- The fingertip cap of a latching stop switch in a robot's chest.
- Datum: the chest's outer face on the switch's axis; depths in mm, inward.
- It moves in an 18 mm hole with a rounded rim and must stay below the face, so that a palm does not press it.
- The switch's ribbed plunger is 4 mm across, and its end is 2.9 deep. It travels 3 mm at 2.5 N.
- The switch's threaded bush ends 10 deep; the cap must not touch it when pressed.
- It is pushed on from the front after the chest is closed.
- Two a year, for indoor use.

The depths settle this cap. Its base lies 6.5 mm deep at rest and 9.5 mm when pressed, 0.5 mm clear of the bush. The rim is 4.9 mm thick and the domed top adds 1 mm in the middle, so the highest point stays 0.6 mm under the chest's face.

The diameter is 17 mm, which leaves 0.5 mm all round in the hole for the tolerances of two printed parts.

It holds by friction alone. The bore is 3.6 mm deep and reamed to 3.97 mm, a light push fit on the 4 mm plunger, with a 0.4 mm lead-in. A printed bore comes out small, so it is reamed in a jig. Over the plunger's end 2.3 mm of plastic remains.

I print it flat in pale PLA and fully solid, so that the reamer cuts plastic and not infill.

The model, in CadQuery:

```python
"""Chest disc. Its origin is the middle of its base, 6.5 mm under the chest's face at rest; z points outward."""

import math

import cadquery as cq

LEAD_IN = 0.4
WIDE_PLAY = 0.5  # where two prints' tolerances add up
DISC_D = 18
DISC_THICKNESS = 4.9
DISC_CROWN = 1
PLUNGER_GRIP = 3.6
DISC_BORE = 3.97

r = DISC_D / 2 - WIDE_PLAY
top = DISC_THICKNESS + DISC_CROWN
crown_r = (r**2 + DISC_CROWN**2) / (2 * DISC_CROWN)
crown_mid = (r / 2, top - crown_r + math.sqrt(crown_r**2 - (r / 2) ** 2))

disc = (
    cq.Workplane("XZ")
    .lineTo(r, 0)
    .lineTo(r, DISC_THICKNESS)
    .threePointArc(crown_mid, (0, top))
    .close()
    .revolve(360, (0, 0), (0, 1))
    .cut(cq.Workplane("XY").circle(DISC_BORE / 2).extrude(PLUNGER_GRIP))
    .faces("<Z")
    .edges(cq.selectors.RadiusNthSelector(0))
    .chamfer(LEAD_IN)
)

result = disc
```
